In a walking robot's calf, a geared drive swings a push rod that tilts the foot, and this part joins the two. Measured from the drive's output face on its axis, it meets a 16 mm pilot 2 mm high, six M4 threads and two 4 mm spring pins that stand out 4 mm, all on a 30 mm circle; it carries a ball joint with a 6 mm bore, 16 mm wide over its necks, centred 32 mm off the axis and 22.5 mm out, while a fixed plate stands 4 mm out everywhere beyond a 48 mm hole round the output. The drive gives up to 82 N m either way, indoors, and 200 pieces are needed a year.

The rod force is 82 / 0.032 = 2.6 kN, and it acts well outside the arm, so it twists the arm as well as bending it. Just inside the rod boss the arm is about 21 mm wide and 6 mm thick. With the ball 14.5 mm from its middle plane, the twist of 37 N m gives about 180 MPa of shear. 6061 would yield at about 160, so I mill it from 7075 and anodise it.

A 38 mm hub passes through the plate's hole with 5 mm all round. The arm starts 5 mm out, which clears the plate by 1 mm. A 13 mm boss rises to 14.5 mm, where the ball's neck seats, and gives an M6 thread 9.5 mm long. The two pin holes lie between the screws on the same circle, so torque doesn't rest on friction alone.

The part in FreeCAD (millimetres):

```python
"""Ankle crank. On its drive's axis z, with its rod boss on +y."""

import math
import FreeCAD as App
import Part
from FreeCAD import Vector

CLEARANCE = 4.5  # M4

# The arm drive's hub
PILOT = 16
COUNT = 6  # screws on each circle
OUT_PCD = 30
PIN = 4  # two spring pins key the link to the output

ANKLE_CRANK = 32
ANKLE_CRANK_T = 14.5
ANKLE_HUB_T = 11


def polar(radius, angle):
    return radius * math.cos(math.radians(angle)), radius * math.sin(math.radians(angle))


def circle_of(pcd, count, z=0.0):
    """A bolt circle about z that leaves the y axis free."""
    return [Vector(*polar(pcd / 2, 90 + (k + 0.5) * 360 / count), z) for k in range(count)]


def belt(r0, r1, length, z):
    """A face whose edge runs round a circle at the origin and one at length along y."""
    ny = (r0 - r1) / length
    nx = math.sqrt(1 - ny ** 2)
    a, b = Vector(r0 * nx, r0 * ny, z), Vector(r1 * nx, length + r1 * ny, z)
    c, d = Vector(-b.x, b.y, z), Vector(-a.x, a.y, z)
    return Part.Face(Part.Wire([
        Part.LineSegment(a, b).toShape(),
        Part.Arc(b, Vector(0, length + r1, z), c).toShape(),
        Part.LineSegment(c, d).toShape(),
        Part.Arc(d, Vector(0, -r0, z), a).toShape(),
    ]))


def peg(d, start, end):
    run = end - start
    return Part.makeCylinder(d / 2, run.Length, start, run)


def bore(d, points, depth):
    """Holes that go down from points."""
    return [peg(d, p, p - Vector(0, 0, depth)) for p in points]


def pin_spots(z):
    return [Vector(*polar(OUT_PCD / 2, 90 + side * 360 / COUNT), z) for side in (1, -1)]


def on_hub(thickness):
    """The holes by which a link sits on a drive's hub."""
    return (bore(PILOT, [Vector(0, 0, thickness)], thickness)
            + bore(CLEARANCE, circle_of(OUT_PCD, COUNT, thickness), thickness)
            + bore(PIN, pin_spots(thickness), thickness))


crank = peg(38, Vector(0, 0, 0), Vector(0, 0, 5))
crank = crank.multiFuse([
    belt(19.2, 7, ANKLE_CRANK, 5).extrude(Vector(0, 0, ANKLE_HUB_T - 5)),
    peg(13, Vector(0, ANKLE_CRANK, 5), Vector(0, ANKLE_CRANK, ANKLE_CRANK_T)),
]).removeSplitter()

holes = on_hub(ANKLE_HUB_T)
holes += bore(6, [Vector(0, ANKLE_CRANK, ANKLE_CRANK_T)], ANKLE_CRANK_T - 5)  # tapped M6
crank = crank.cut(holes).removeSplitter()

result = crank
Part.show(result)
```
